Rotating half of a motor wheel for an outdoor balancing robot; 2,000 are needed a year. Datum: its inboard end, z outward along the axle.

- Shaft seal 37 mm across at z 0 to 4; ball bearing 25 x 37 x 7 at z 4.5 to 11.5. A fixed axle collar, 52 mm across, ends at z -1.
- Magnet ring, 112.95 mm outside and 14 long, glued in at z 27 to 41. The stator inside it is fixed.
- A lid with a second bearing closes the wheel at z 58. Its spigot, 113 mm with an O-ring, enters by 5 mm; eight M3 screws on a 120 mm circle.
- Tyre: beads 11 mm wide on 126 mm, at z 12 to 23 and z 53 to 64; the lid carries part of the outer one. The inboard bead must not slide off.
- Landing load 520 N at the tyre's middle, z 38; peak torque 10 N m.
- Wet grass, mud, road salt.

The magnets run round a fixed stator, so the bearing's seat and the magnets' bore must share one axis. That makes it a turned part: 6061 bar, anodised against salt.

From inboard there is a 52 mm neck with one 36.98 mm bore for seal and bearing, ending at a 1.5 mm shoulder. A 3.5 mm web leads out to the rim. The bore steps from 110 to 113 mm at z 27, and that step sets the magnets' depth. The same 113 mm bore goes on to the open end, where it takes the lid's spigot and O-ring. At 10 N m the glue sees 177 N over about 5,000 mm², which is very little.

The rim is 126 mm only near the beads. Between them it drops to 116 mm, which saves mass and leaves 1.5 mm over the magnets. Inboard, a lip of 134 mm keeps the bead on. The last 8 mm are thick enough for the eight M3 threads.

The part in build123d (millimetres):

```python
"""Hub shell. Here z runs outward from the robot's middle plane: the inboard end, the brief's z 0, lies at z 152."""

import math
from build123d import *

def polar(r, angle, about=(0, 0)):
    return about[0] + r * math.cos(math.radians(angle)), about[1] + r * math.sin(math.radians(angle))


def circle_of(r, count, first=0):
    return [polar(r, first + k * 360 / count) for k in range(count)]


TIGHT = 0.02  # comes off the seat of a bearing or a dowel
LEAD = 0.4  # lead-in chamfer
TYRE_X = 190
RIM_D = 126
BEAD_W = 52
BEAD_T = 11
NECK_D, NECK_END = 52, 151
HUB_BEARING_X = 156.5
HUB_WALL_X = 161.5
HUB_LID_X = 210
HUB_BORE, HUB_SCREWS = 113, circle_of(60, 8)
HUB_STATOR_X = 180
BEARINGS = {"608": (8, 22, 7), "6801": (12, 21, 5), "6803": (17, 26, 5), "6805": (25, 37, 7)}
CUT = Mode.SUBTRACT


def spin(profile, mode=Mode.ADD):
    """Revolves corners (diameter, z) about z."""
    with BuildSketch(Plane.XZ) as half:
        Polygon(*[(d / 2, z) for d, z in profile], align=None)
    return revolve(half.sketch, Axis.Z, mode=mode)


def slab(sketch, z0, z1, mode=Mode.ADD, on=Plane.XY):
    """Extrudes a flat sketch from z0 to z1 of a plane."""
    return extrude(on.offset(z0) * sketch, z1 - z0, dir=on.z_dir, mode=mode)


def discs(points, d):
    with BuildSketch() as flat:
        with Locations(*points):
            Circle(d / 2)
    return flat.sketch


def holes(points, d, z0, z1, on=Plane.XY):
    slab(discs(points, d), z0, z1, CUT, on)


BEAD_IN = TYRE_X - BEAD_W / 2
MAGNET_X = HUB_STATOR_X - 1
HUB_FLOOR, WELL = HUB_BEARING_X + BEARINGS["6805"][2] + 1.5, (116, BEAD_IN + BEAD_T, HUB_LID_X - 8)
HUB_SHELL_OUTSIDE = [(NECK_D, NECK_END + 1), (NECK_D, HUB_WALL_X), (132.4, HUB_WALL_X), (134, HUB_WALL_X + 0.8), (134, BEAD_IN), (RIM_D, BEAD_IN), (RIM_D, WELL[1]), WELL[:2], WELL[::2], (RIM_D, WELL[2]), (RIM_D, HUB_LID_X - LEAD), (RIM_D - 2 * LEAD, HUB_LID_X)]
HUB_SHELL_INSIDE = [(HUB_BORE + 0.8, HUB_LID_X), (HUB_BORE, HUB_LID_X - 1), (HUB_BORE, MAGNET_X), (110, MAGNET_X), (110, HUB_FLOOR), (33, HUB_FLOOR), (33, HUB_FLOOR - 1.5), (37 - TIGHT, HUB_FLOOR - 1.5), (37 - TIGHT, NECK_END + 1 + LEAD), (37 + 2 * LEAD, NECK_END + 1)]

with BuildPart() as shell:
    spin(HUB_SHELL_OUTSIDE + HUB_SHELL_INSIDE)
    holes(HUB_SCREWS, 3, WELL[2], HUB_LID_X)

result = shell.part
```
